The tail of a greenhouse robot rides on the right-hand of two 45 mm heating pipes, up to 45 °C warm, on a free-running piece that must not guide sideways, because the left side does that. It turns on a 12 mm axle in two 12 × 28 × 8 ball bearings between fork legs 112 mm apart; measured outward from the inner leg, a circlip at 4 mm and a collar at 108.4 mm on the axle hold the bearings between them, the pipe's centre lies at 77.5 mm, give or take 10, and its top is 35 mm below the axle. The load is 84 N, or about 250 N in a knock; when the robot comes off the path, with the axle 59 mm above the concrete, a pipe bend whose top is at 40 mm arrives from the inner leg's side and has to be climbed, and the need is 10 a year.

A plain 70 mm cylinder lets the pipe wander. It runs from 46 to 108 mm on the leg's scale, and the pipe's centre needs only 67.5 to 87.5.

The inner 42 mm tapers to 36 mm diameter. Its underside there is 59 − 18 = 41 mm above the path, so the bend slips under the small end and the roller climbs along the taper. It can't be much slimmer, since only 4 mm of wall is left round the bearing.

I turn it from acetal bar, which doesn't rust and needs no coating. A bearing seat lies in each face, with a 22 mm bore between them as the shoulder for the outer rings. Acetal grows more than steel: 25 K of warming opens a 28 mm seat by about 0.07 mm. The seats are therefore 0.08 mm tight, and still just grip on a warm pipe.

The part in build123d (millimetres):

```python
"""Flat roller. z = 0 is its inner face, 4 mm from the inner leg, and z runs outward."""

from build123d import *

LEAD_IN = 0.5
BEARING_6001 = (12, 28, 8, 17.1)
ROLLER_D = 70
ROLLER_W = 104
ROLLER_BORE = 22
CONE_D = 36
CONE_R = 200
FLAT_CONE_L = 42


def turned(points, mode=Mode.ADD):
    """Revolves an outline of (radius, z) about Z; (radius, z, r) is reached by an arc of radius r."""
    with BuildSketch(Plane.XZ, mode=Mode.PRIVATE) as section:
        with BuildLine():
            for a, b in zip(points, points[1:] + points[:1]):
                RadiusArc(a[:2], b[:2], b[2]) if len(b) == 3 else Line(a[:2], b[:2])
        make_face()
    revolve(section.sketch, Axis.Z, mode=mode)


def roller_outline(outside, cone, *tread):
    """A cone, the tread, and seats for two 6001 bearings, one in each face, 0.08 tight so that they still grip when the acetal is warm."""
    seat, deep, c = BEARING_6001[1] / 2 - 0.04, BEARING_6001[2], LEAD_IN
    return [(seat + c, 0), (CONE_D / 2, 0), (outside, cone, CONE_R), *tread, (outside, ROLLER_W - c), (outside - c, ROLLER_W), (seat + c, ROLLER_W), (seat, ROLLER_W - c),
            (seat, ROLLER_W - deep), (ROLLER_BORE / 2, ROLLER_W - deep), (ROLLER_BORE / 2, deep), (seat, deep), (seat, c)]


FLAT_ROLLER = roller_outline(ROLLER_D / 2, FLAT_CONE_L)
outline = FLAT_ROLLER

with BuildPart() as piece:
    turned(outline)

result = piece.part
```
